Hull of an electric quadcopter, 200 a year. In mm from the ground under its centre: x left, y aft, z up.
- Arm sleeves, 22 diameter, cross the side walls at (±68, ±114), z 366 in front and 309 behind, swept 39° from x. Metal collars start 56 further out. Metal spars carry the thrust; the hull steadies the sleeves.
- Two packs, 116 wide, enter from above.
- Battery floor: underside z 321; M3 at (±18 and ±52, −105).
- Removable cover: 133 wide, y −202 to 154, on foam at z 396.
- Leg tongues, 16 x 14, at y 0, z 311.
- Through the underside: M4 (±12, 0); M3 (±33, 19 and 81); heat sink boss 44 x 20 at y −142; M8 socket (0, −60); M6 aerial (30, −70).
- Sides: M2.5 at y −55, z 344 and 388; y 41, z 315. Nose: M3 (±56, −160, 339).
- Latch: M3 (±13.5, 148.5).
- Metal parts bonded inside. On the belly: leg beam, 118 x 16, at y 0; rear bulkhead, 116 wide, y 118 to 121. On each side wall: a knee, y −121 to −47, z 340 to 392; two ledges, 16 long, at y −54 and 41, z 311 to 321. Under the deck: the latch's backing plate, 36 x 8, at (0, 148.5).
- Rain; −20 to +50 °C.

The hull has to be hollow, weatherproof and open on top, with four long arm roots. Rotational moulding in PA6 makes all that as one closed shell from a simple tool, which suits 200 a year. The hatch is then milled out.

- The wall is 3 mm. Moulded thickness strays, so most seats for metal parts are milled 1 mm deep, which leaves 2 mm.
- The hull is 136 mm wide: 7 mm stay free on each side of the packs for leads.
- The hatch is 126 mm wide. It passes the 116 mm packs and leaves a 5 mm rim for the foam.
- Each root narrows to a 27 mm neck, bored 22.25 mm at its end. About 2.4 mm of wall remains round the sleeve.
- Roots end 0.5 mm short of the collars, so the metal parts alone set the arm's place.
- The chin lies 35 mm above the belly. The ramp between them takes socket and aerial, on spot-faced seats.
- Two 3.4 mm holes drain the belly.

The part in build123d (millimetres):

```python
"""Fuselage."""

import functools
import math
from build123d import *

ROTOR_X, ROTOR_Y = 411, 391.5
SWEEP = 39                                  # of each arm, from the cross axis
FRONT_Z, REAR_Z = 366, 309                  # arm axes: the pairs pass each other when folded
FOLD_AT = 85
ARMS = {"front left": (1, -1), "front right": (-1, -1), "rear left": (1, 1), "rear right": (-1, 1)}
HALF_W, WALL = 68, 3
NOSE_Y, NOSE_L, TAIL_Y, BULGE_Y = -204, 84, 156, 166
BELLY_Z, CHIN_Z, BULGE_Z, DECK_Z = 284, 319, 350, 396
RAMP_Y = (-90, -30)                         # from the chin down to the belly
SIDE_RADII = (30, 20, 36, 150)              # chin, belly, heel, bulge
EDGE_R, RIM_R, BLEND_R = 9, 2, 4
FLANGE, HATCH_END, HATCH_R = 5, 141, 8      # the deck's rim round the hatch
LAND, BILGE, BILGE_Y, UNDERCUT, UNDERCUT_Y = 1, (119, 139, 9), 60.5, (76, 40), 133     # seats in belly, chin, walls and deck, milled deeper than the wall strays
CHIN_SEAT_IN, SPOT_FACE = 8.5, 18           # the chin's seat, from the side; the seats for the nuts on the ramp
ROOT_START, ROOT_NECK, NECK_R = -34, 50, 13.5
ROOT_SECTION = {-1: (37, 26), 1: (36, 24)}  # half width and height where the front and rear roots start
WALL_SCREW_HOLE = 2.9
KNEE_SCREW, ANGLE_SCREW_Z = (-55, 22), 315    # two into the knee, at this y, above and below the front arm's axis; one into the rear ledge
DRAINS = [(23, -16), (0, 66)]               # in the belly, either side of the leg beam
LATCH_Y = 142
LATCH_SCREW_X = 13.5
LATCH_SCREW_Y = 6.5
BACKING = (36, 8, 3)
BULKHEAD_Y = -118
BULKHEAD_T = 3
ROOT_BORE = 22.25
ROOT_BORE_L = 22
KNEE_L = 74
KNEE_HALF = 26
KNEE_FOOT = (57, 3.5)
FLOOR_END_X = (18, 52)
CHIN_SCREW_Y = -105
ANGLE = (20, 10, 2)
ANGLE_L = 16
ANGLE_Y = (-54, 41)
SEAT_D = 22
BEAM_SCREW_X = 12
LEDGE_DROP = 8
NOSE_LEDGE_ANGLE, TRAY_Z = 30, 347
RADIO_Y = -142
SINK_BOSS = (44, 20)
SINK_PLAY = 0.6
BOARD_Y = 50
BOARD_HOLES = (33, 31)
OUTLET_Y = -60
WHIP_X = 30
WHIP_Y = -70
END_GAP = 0.5                               # between a root's trimmed end and its collar, and above and below a knee
COLLAR_L = 29
TONGUE_Z = 311
TONGUE_HOLE = 22


def sin(degrees):
    return math.sin(math.radians(degrees))


def cos(degrees):
    return math.cos(math.radians(degrees))


def tan(degrees):
    return math.tan(math.radians(degrees))


UP, DOWN = (Align.CENTER, Align.CENTER, Align.MIN), (Align.CENTER, Align.CENTER, Align.MAX)
ARM_L = (ROTOR_X - HALF_W) / cos(SWEEP)
ROOT_Y = ROTOR_Y - ARM_L * sin(SWEEP)
CHEEK_Y = NOSE_Y + NOSE_L
ROOT_END = FOLD_AT - COLLAR_L - END_GAP
RIB_Y = BULKHEAD_Y - BULKHEAD_T             # where the knees on the side walls start
SEAT_T = WALL - LAND                        # the wall that is left at a seat
FLOOR_Z, BILGE_Z = CHIN_Z + SEAT_T, BELLY_Z + SEAT_T
SEAT_X = HALF_W - SEAT_T                    # of ledges and knees
KNEE_SEAT = (RIB_Y, RIB_Y + KNEE_L + KNEE_FOOT[1] + 1)      # long enough to slide the knee forward into its place
ANGLE_SEATS = [(s * (SEAT_X - SEAT_D / 2), y) for s in (1, -1) for y in ANGLE_Y]
BACKING_Z = DECK_Z - SEAT_T - BACKING[2]
CHIN_SCREWS = [(s * x, CHIN_SCREW_Y) for s in (1, -1) for x in FLOOR_END_X]
RAMP_ANGLE = math.degrees(math.atan2(CHIN_Z - BELLY_Z, RAMP_Y[1] - RAMP_Y[0]))
BOARD_SCREWS = [(x * BOARD_HOLES[0], BOARD_Y + y * BOARD_HOLES[1]) for x in (1, -1) for y in (1, -1)]


def root_plane(side, end):
    """Where an arm's axis leaves the side wall: x along the arm, z up."""
    return Plane((side * HALF_W, end * ROOT_Y, FRONT_Z if end < 0 else REAR_Z), (side * cos(SWEEP), end * sin(SWEEP), 0), (0, 0, 1))


def fold_place(side, end):
    """Where an arm folds: x along the arm, rolled so that +y lies toward the middle of the aircraft."""
    return root_plane(side, end).location * Pos(FOLD_AT, 0, 0) * Rot(0 if side * end < 0 else 180, 0, 0)


def root_place(side, end):
    """Where an arm's axis leaves the side wall, rolled like its fold."""
    return fold_place(side, end) * Pos(-FOLD_AT, 0, 0)


def ledge_places():
    """The screws of the two ledge blocks in the nose, on the inside of the wall, x outward."""
    a, b = HALF_W - WALL, NOSE_L - WALL
    x, y = a * cos(NOSE_LEDGE_ANGLE), CHEEK_Y - b * sin(NOSE_LEDGE_ANGLE)
    lean = math.degrees(math.atan2(a * sin(NOSE_LEDGE_ANGLE), b * cos(NOSE_LEDGE_ANGLE)))
    return [Location((x, y, TRAY_Z - LEDGE_DROP), -lean), Location((-x, y, TRAY_Z - LEDGE_DROP), 180 + lean)]


def on_ramp(x, y):
    """On the outside of the ramp under the chin, z inward."""
    return Pos(x, y, CHIN_Z - (y - RAMP_Y[0]) * tan(RAMP_ANGLE)) * Rot(-RAMP_ANGLE, 0, 0)


WHIP, OUTLET = on_ramp(WHIP_X, WHIP_Y), on_ramp(0, OUTLET_Y)
RAMP_SEATS = WHIP_SEAT, OUTLET_SEAT = [place * Pos(0, 0, SEAT_T) for place in (WHIP, OUTLET)]
WALL_SCREWS = [Pos(s * HALF_W, y, z) * Rot(0, s * 90, 0) for s in (1, -1)
               for y, z in (*[(KNEE_SCREW[0], FRONT_Z + up * KNEE_SCREW[1]) for up in (1, -1)], (ANGLE_Y[1], ANGLE_SCREW_Z))]


def shell_holes():
    """The holes through the fuselage: a place on its outside with z outward, and the diameter."""
    below = [(x, y, 3.4) for x, y in BOARD_SCREWS] + [(x, 0, 4.5) for x in (BEAM_SCREW_X, -BEAM_SCREW_X)] + [(x, y, 3.4) for x, y in DRAINS]
    return [*[(Pos(x, y, BELLY_Z) * Rot(180, 0, 0), d) for x, y, d in below],
            *[(Pos(x, y, CHIN_Z) * Rot(180, 0, 0), 3.4) for x, y in CHIN_SCREWS],
            *[(place, WALL_SCREW_HOLE) for place in WALL_SCREWS],
            *[(Pos(x, LATCH_Y + LATCH_SCREW_Y, DECK_Z), 3.4) for x in (LATCH_SCREW_X, -LATCH_SCREW_X)],
            *[(place * Pos(WALL, 0, 0) * Rot(0, 90, 0), 3.4) for place in ledge_places()],
            *[(Pos(s * HALF_W, 0, TONGUE_Z) * Rot(0, s * 90, 0), TONGUE_HOLE) for s in (1, -1)],
            (WHIP * Rot(180, 0, 0), 6.5), (OUTLET * Rot(180, 0, 0), 8.4)]


def round_corners(sketch, corners, radius):
    """Rounds the corners of the sketch in hand that lie at the given points."""
    fillet([sketch.vertices().sort_by_distance((*corner, 0))[0] for corner in corners], radius)


def plan(inset, tail, corner=0):
    """The fuselage from above, set back by inset, as far as y = tail."""
    half = HALF_W - inset
    with BuildSketch() as sketch:
        with BuildLine():
            EllipticalCenterArc((0, CHEEK_Y), half, NOSE_L - inset, start_angle=180, arc_size=180)
            Polyline((half, CHEEK_Y), (half, tail), (-half, tail), (-half, CHEEK_Y))
        make_face()
        if corner:
            round_corners(sketch, [(half, tail), (-half, tail)], corner)
    return sketch.sketch


def keel(inset):
    """The fuselage from the side (y, z), set back by inset."""
    corners = [(RAMP_Y[0], CHIN_Z), (RAMP_Y[1], BELLY_Z), (BULGE_Y, BELLY_Z), (BULGE_Y, BULGE_Z)]
    over = (2 * TAIL_Y - BULGE_Y, 2 * DECK_Z - BULGE_Z)
    with BuildSketch() as sketch:
        Polygon(over, (NOSE_Y - 20, over[1]), (NOSE_Y - 20, CHIN_Z), *corners, align=None)
        for corner, radius in zip(corners, SIDE_RADII):
            round_corners(sketch, [corner], radius)
        if inset:
            offset(amount=-inset)
    return sketch.sketch


def tub(inset):
    with BuildPart() as part:
        extrude(Plane.XY.offset(DECK_Z - inset) * plan(inset, BULGE_Y + 20), amount=DECK_Z - BELLY_Z + 20, dir=(0, 0, -1))
        extrude(Plane.YZ * keel(inset), amount=2 * HALF_W, both=True, mode=Mode.INTERSECT)
        walls = [f for f in part.faces() if f.geom_type == GeomType.EXTRUSION or abs(f.normal_at().X) > 0.999]
        fillet([e for f in walls for e in f.edges() if e.center().Z < DECK_Z - inset - 1 and sum(e in g.edges() for g in walls) == 1], EDGE_R - inset)
        if RIM_R > inset:
            fillet(part.faces().sort_by(Axis.Z)[-1].edges(), RIM_R - inset)
    return part.part


def root(side, end, inset, length):
    """An arm root: a flared horn that ends in a round neck. Only its bore is a fit; its trimmed end is sealed to the fold's collar across a gap."""
    rows = [(ROOT_START, *ROOT_SECTION[end]), (ROOT_NECK, NECK_R, NECK_R)]
    across = Plane(root_plane(side, end).origin, root_plane(side, end).y_dir, root_plane(side, end).x_dir)
    with BuildPart() as part:
        for along, wide, high in rows:
            with BuildSketch(across.offset(along)):
                Ellipse(wide - inset, high - inset)
        loft(ruled=True)
        with BuildSketch(across.offset(ROOT_NECK)):
            Circle(NECK_R - inset)
        extrude(amount=length - ROOT_NECK)
    return part.part


@functools.cache
def fuselage_form(inset=0, beyond=0):
    """The closed shape of the fuselage with its four roots, which run on by beyond."""
    with BuildPart() as part:
        add(tub(inset))
        for side, end in ARMS.values():
            horn = root(side, end, inset, ROOT_END + beyond)
            before = part.part
            add(horn)
            fillet(new_edges(before, horn, combined=part.part), BLEND_R + inset)
    return part.part


def hatch():
    return plan(FLANGE, HATCH_END, HATCH_R)


def chin_seat():
    return plan(CHIN_SEAT_IN, RAMP_Y[0] + EDGE_R + 1, EDGE_R + 0.5)


with BuildPart() as part:
    add(fuselage_form())
    add(fuselage_form(WALL, 1), mode=Mode.SUBTRACT)
    extrude(Plane.XY.offset(DECK_Z - WALL - 1) * hatch(), amount=WALL + 2, dir=(0, 0, 1), mode=Mode.SUBTRACT)
    with BuildSketch(Plane.XY.offset(BILGE_Z)):
        with Locations((0, BILGE_Y)):
            RectangleRounded(*BILGE)
    extrude(amount=2, mode=Mode.SUBTRACT)
    extrude(Plane.XY.offset(FLOOR_Z) * chin_seat(), amount=2, dir=(0, 0, 1), mode=Mode.SUBTRACT)
    with Locations(*RAMP_SEATS):
        Cylinder(SPOT_FACE / 2, 2, align=UP, mode=Mode.SUBTRACT)
    with BuildSketch(Plane.XY.offset(BACKING_Z)):
        with Locations((0, UNDERCUT_Y)):
            SlotOverall(*UNDERCUT)
    extrude(amount=BACKING[2], mode=Mode.SUBTRACT)
    with BuildSketch(Plane.XY.offset(FLOOR_Z - ANGLE[1])):
        with Locations(*ANGLE_SEATS):
            SlotCenterToCenter(ANGLE_L, SEAT_D, rotation=90)
    extrude(amount=ANGLE[1], mode=Mode.SUBTRACT)
    with BuildSketch(Plane.XY.offset(FRONT_Z)):
        with Locations(*[(s * (SEAT_X - SEAT_D / 2), sum(KNEE_SEAT) / 2) for s in (1, -1)]):
            SlotCenterToCenter(KNEE_SEAT[1] - KNEE_SEAT[0], SEAT_D, rotation=90)
    extrude(amount=KNEE_HALF + END_GAP, both=True, mode=Mode.SUBTRACT)
    with BuildSketch(Plane.XY.offset(CHIN_Z - 1)):
        with Locations((0, RADIO_Y)):
            SlotOverall(SINK_BOSS[0] + SINK_PLAY, SINK_BOSS[1] + SINK_PLAY)
    extrude(amount=WALL + 2, mode=Mode.SUBTRACT)
    with Locations(*[root_place(*arm) * Pos(ROOT_END + 1, 0, 0) * Rot(0, 90, 0) for arm in ARMS.values()]):
        Cylinder(ROOT_BORE / 2, ROOT_BORE_L, rotation=(0, 0, 30), align=DOWN, mode=Mode.SUBTRACT)
    for place, diameter in shell_holes():
        with Locations(place):
            Cylinder(diameter / 2, 2 * WALL + 3, rotation=(0, 0, 30), mode=Mode.SUBTRACT)

result = part.part
```
